This piece carries a gate valve's hand drive on the bonnet and leads the stem out. Datum: stem axis, and the top of the bonnet's 5 mm high, 89 x 34 mm pad.

- Bonnet: a 24 mm hole, 17 mm through to the vacuum.
- Four bonnet screws at x = -13 and 35, y = ±22.5: 20 mm long overall, in 14 mm recesses, heads 0.7 mm below the bonnet's top. They must come out with this piece in place, using a 6 mm hexagon bit from above.
- Drive, at height 27: foot 83 x 70 mm, four M5 on a 53 mm square, 5 mm dowels at (-36, 12) and (36, -12). It pulls up with 5.5 kN near the stem's axis.
- Guide bush: 19 x 24 mm, rim 20.5 x 2.
- Bellows foot: 36 x 1.5 mm, flush on top.

Test helium must reach the bellows from outside. No closed gap may face the vacuum. Bake 250 °C; 600 a year.

The drive needs a wide foot just where four bonnet screws must come out. I mill the piece from a 304 block as a foot on a narrow neck.

- **Neck:** 28 mm wide, it passes the screw recesses by 1.5 mm. At 16 mm high, on the 5 mm pad, it leaves 21 mm under the foot, so a 20 mm screw lifts clear and slides out sideways. Four 7.3 mm holes let the bit through.
- **Foot:** 11 mm thick. If two screws took the whole pull, each would bear 2.7 kN, 12.5 mm out from the neck. Over 27 mm of length that is 2,700 x 12.5 x 6/(27 x 11²) = 62 MPa.
- **Spigot:** it runs through the bonnet and is welded on the vacuum side, so the gap round it stays outside. Stitches round the neck carry the drive.
- **Seats:** those for bush, bellows and dowels are cut in one set-up after welding, which keeps them in line.
- **Helium:** a 3 mm cross hole meets a well beside the bellows.

The model, in CadQuery:

```python
"""Base. Its spigot passes through the bonnet and is welded on the vacuum side; stitches round the neck carry the drive."""

import cadquery as cq
import math

RUNNING = 0.05
PIN_TIGHT = 0.03
WELD_BEVEL = 1
BONNET_T = 12
BONNET_SCREWS = [(x, y) for y in (-22.5, 22.5) for x in (-87, -42, 12, 60, 87)]
DOWEL_D = 5
DOWEL_SUNK = 7.5
STEM_X = 25
PAD_H = 5
NECK_W = 28
NECK_H = 16
BASE_H = 27
FOOT_L = 83
FOOT_W = 70
FOOT_D = 92
FOOT_SCREWS = [(x, y) for x in (-26.5, 26.5) for y in (-26.5, 26.5)]
FOOT_DOWELS, BASE_SPIGOT_D, BASE_SPIGOT_L = [(-36, 12), (36, -12)], 24, BONNET_T + PAD_H
KEY_D, KEY_HOLES = 7.3, [(x - STEM_X, y) for x, y in BONNET_SCREWS if abs(x - STEM_X) < FOOT_L / 2]
SNIFF_D, SNIFF_Z = 3, 21.5
SNIFF_Y, WELL_D, WELL_DEPTH = -24, 4.2, 7.5
BUSH_D = 19
BUSH_L = 24
BUSH_RIM_D = 20.5
BUSH_Z = BUSH_L + 1 - BASE_SPIGOT_L
END_RING_D = 36
END_RING_T = 1.5
END_RING_LEDGE = 0.5


def turned(*profile):
    """A solid of revolution about Z from (radius, z) corners."""
    return cq.Workplane("XZ").polyline(profile).close().revolve(360, (0, 0, 0), (0, 1, 0))


def blind_hole(d, depth, wide=0, wide_depth=0):
    """A drilled hole with its point, down from z = 0; its mouth may be tapped or reamed wider."""
    mouth = [(d / 2, -wide_depth), (wide / 2, -wide_depth), (wide / 2, 0)] if wide else [(d / 2, 0)]
    return turned((0, 0), (0, -depth - d / 2 * math.tan(math.radians(20))), (d / 2, -depth), *mouth)


def dowel_seat():
    return blind_hole(DOWEL_D - 0.2, DOWEL_SUNK + 1.2, DOWEL_D - PIN_TIGHT, DOWEL_SUNK + 0.5)


spigot = (
    cq.Workplane("XY")
    .circle((BASE_SPIGOT_D - RUNNING) / 2)
    .extrude(-BASE_SPIGOT_L)
    .faces("<Z")
    .chamfer(WELD_BEVEL)
)
neck = cq.Workplane("XY").box(FOOT_L, NECK_W, NECK_H, centered=(True, True, False))
foot = (
    cq.Workplane("XY", origin=(0, 0, NECK_H))
    .rect(FOOT_L, FOOT_W)
    .extrude(BASE_H - NECK_H)
    .intersect(cq.Workplane("XY").circle(FOOT_D / 2).extrude(BASE_H))
)

base = (
    spigot.union(neck)
    .union(foot)
    .faces(">Z")
    .workplane(origin=(0, 0, BASE_H))
    .pushPoints([(0, 0)])
    .cboreHole(BUSH_D, BUSH_RIM_D + 0.5, BASE_H - BUSH_Z)
    .pushPoints([(0, 0)])
    .cboreHole(END_RING_D - 2 * END_RING_LEDGE, END_RING_D, END_RING_T, END_RING_T + 1)  # seat of the bellows ring
    .pushPoints(KEY_HOLES)  # a long hexagon bit reaches the bonnet screws below
    .hole(KEY_D)
    .pushPoints(FOOT_SCREWS)
    .hole(5)
)
for x, y in FOOT_DOWELS:
    base = base.cut(dowel_seat().translate((x, y, BASE_H)))

# lets test helium reach the bellows
sniff = blind_hole(SNIFF_D, FOOT_W / 2 + SNIFF_Y).rotate((0, 0, 0), (1, 0, 0), 90)
base = base.cut(sniff.translate((0, -FOOT_W / 2, SNIFF_Z)))
base = base.cut(blind_hole(WELL_D, WELL_DEPTH).translate((0, SNIFF_Y, BASE_H)))

result = base
```
